Eight piston heads sit side by side in a plastic channel and must not rattle when the motion reverses, or the dose changes. One spring part has to hold all of them down. The heads stand at 9 mm pitch on the channel's floor, each 5.4 mm across and 1.95 high, with a shallow dimple 3 mm wide and 0.15 deep on top.

The channel's roof is 3.2 mm above the floor. The channel is 68.6 mm long inside, runs 3.6 mm behind the heads' centre line and is open in front, where the part is pushed in. It must then lock itself in two openings in the roof, 3.5 mm wide, at ±18 mm from the middle and 2.1 to 4.3 mm in front of the line. Each head drags 0.2 N, and I want about 2 N on it. 10,000 pipettes a year take one each.

Only 1.4 mm is left between dimple and roof, so a coil spring under the roof is out, and a shallow V of thin strip fits. Its bend rests in the dimple and its two legs reach up to the roof.

The strip is 301 spring steel, 0.1 mm thick, with fingers 3 mm wide and legs 3.1 mm long. One leg gives about 3 x 193,000 x 0.00025 / 3.1³ = 4.9 N/mm. Two share the load, so about 0.2 mm of squeeze gives 2 N, at roughly 620 MPa, which hard strip bears. Bent through 52°, the V would stand 1.53 mm high, so the 1.4 mm gap would squeeze it by only 0.13 mm and each head would get about 1.3 N. The bend is therefore 55°, which makes the free V 1.62 mm high and gives about 2.1 N, at roughly 650 MPa. The exact bend angle is set on the tool and the force measured.

A spine, 67 x 1.4 mm, joins the rear legs, so one piece serves all eight heads. Two extra fingers with 4.4 mm legs spring into the roof openings and lock it. The inside radius of 0.75 mm is generous for hard strip. Blanking and bending make it in one pass.

CAD program (FreeCAD, mm):

```python
"""Spring clip. A shallow V, lying on its rear leg: a finger presses each piston head, and two longer ones latch in the channel's roof"""

import math

import FreeCAD as App
import Part
from FreeCAD import Vector

SIDES = (-1, 1)
PITCH, CHANNELS = 9, 8
ROW = [PITCH * (k - (CHANNELS - 1) / 2) for k in range(CHANNELS)]
# LEAF_ANGLE is half the free bend: the V stands 1.62 high, and the channel squeezes it to 1.4
LEAF_T, LEAF_R, LEAF_ANGLE, FINGER_W, FINGER_L, LATCH_L, LATCH_X, SPINE = 0.1, 0.75, 27.5, 3, 3.1, 4.4, 18, (67, 1.4)
FINGERS = [(x, FINGER_L) for x in ROW] + [(s * LATCH_X, LATCH_L) for s in SIDES]


def finger(x, length):
    x0 = x - FINGER_W / 2
    angle = math.radians(2 * LEAF_ANGLE)
    leg = Vector(0, -math.cos(angle), math.sin(angle)) * length

    def bend(radius, a):
        return Vector(x0, -radius * math.sin(a), LEAF_T + LEAF_R - radius * math.cos(a))

    outer = [bend(LEAF_R + LEAF_T, a) for a in (0, angle / 2, angle)]
    inner = [bend(LEAF_R, a) for a in (angle, angle / 2, 0)]
    rear_bottom = Vector(x0, FINGER_L, 0)
    rear_top = Vector(x0, FINGER_L, LEAF_T)
    profile = Part.Wire([
        Part.makeLine(rear_bottom, outer[0]),
        Part.Arc(*outer).toShape(),
        Part.makeLine(outer[2], outer[2] + leg),
        Part.makeLine(outer[2] + leg, inner[0] + leg),
        Part.makeLine(inner[0] + leg, inner[0]),
        Part.Arc(*inner).toShape(),
        Part.makeLine(inner[2], rear_top),
        Part.makeLine(rear_top, rear_bottom),
    ])
    return Part.Face(profile).extrude(Vector(FINGER_W, 0, 0))


spine = Part.makeBox(SPINE[0], SPINE[1], LEAF_T, Vector(-SPINE[0] / 2, FINGER_L - SPINE[1], 0))
clip = spine.multiFuse([finger(x, length) for x, length in FINGERS]).removeSplitter()

result = clip
Part.show(result)
```
